Fine sand must not enter a rover's body where its lid meets the end plate.

Requirements, in mm, with y forward and z up from the axle:

- The end plate has a groove 3 wide and 1.3 deep. Its outer edge runs 1 inside the body's outline.
- That outline starts at the seam, (-62,-15), and goes by (-69,10), (-67,40), (-35,50), (25,50) and (55,24) to the seam at (55,-15).
- The lid's end stands 0.3 from the plate's face.
- The lid closes from above, so it slides along the seal, and it is opened for service.
- The seal must close the gap from seam to seam without pushing the lid out of place.
- Six are needed a year.

The lid slides along the seal before it rests, so a soft rubber lip could roll out of the groove. Felt lets the edge pass and still stops sand.

From the groove's floor to the lid there is 1.3 + 0.3 = 1.6 mm. Felt 2 mm thick is squeezed by 0.4 mm, a fifth of its thickness, and stands 0.7 mm proud while the lid is off.

The strip is cut by laser in its final angular shape. A straight strip would have to be bent edgewise at five corners and would buckle there. In one piece it has no joint between the two seams. It is 3 mm wide, the groove's full width, since felt gives enough to need no side clearance. It is glued to the groove's floor, so that the sliding lid doesn't drag it out.

The part in FreeCAD (millimetres):

```python
"""Lid seal, drawn flat about the axle: x is the brief's y (forward), y is its z (up), and z runs through the felt's thickness."""

import FreeCAD as App
import Part
from FreeCAD import Vector

WHEEL_R = 75
TOP, SEAM, BOTTOM, FRONT = 50, -15, -51, 55
RIDGE, CORNER, WAIST, SEAM_REAR, BILGE = (-35, TOP), (-67, 40), (-69, 10), (-62, SEAM), (-53, -36)
FRONT_FACETS = [(-26, BOTTOM), (26, BOTTOM), (FRONT, -24), (FRONT, 24), (25, TOP)]
SECTION = [RIDGE, CORNER, WAIST, SEAM_REAR, BILGE, *FRONT_FACETS]
SEAL_INSET = 1
SEAL_W = 3
SEAL_T = 2


def shell_section(inset):
    points = [Vector(x, y, 0) for x, y in SECTION]
    section = Part.Face(Part.makePolygon(points + points[:1]))
    return section.makeOffset2D(-inset, join=2)


def seal():
    """Follows the lid's end from one seam to the other."""
    outer = shell_section(SEAL_INSET).extrude(Vector(0, 0, SEAL_T))
    inner = shell_section(SEAL_INSET + SEAL_W).extrude(Vector(0, 0, SEAL_T))
    above_seam = Part.makeBox(2 * WHEEL_R, WHEEL_R, SEAL_T, Vector(-WHEEL_R, SEAM, 0))
    return outer.cut(inner).common(above_seam)


result = seal()
Part.show(result)
```
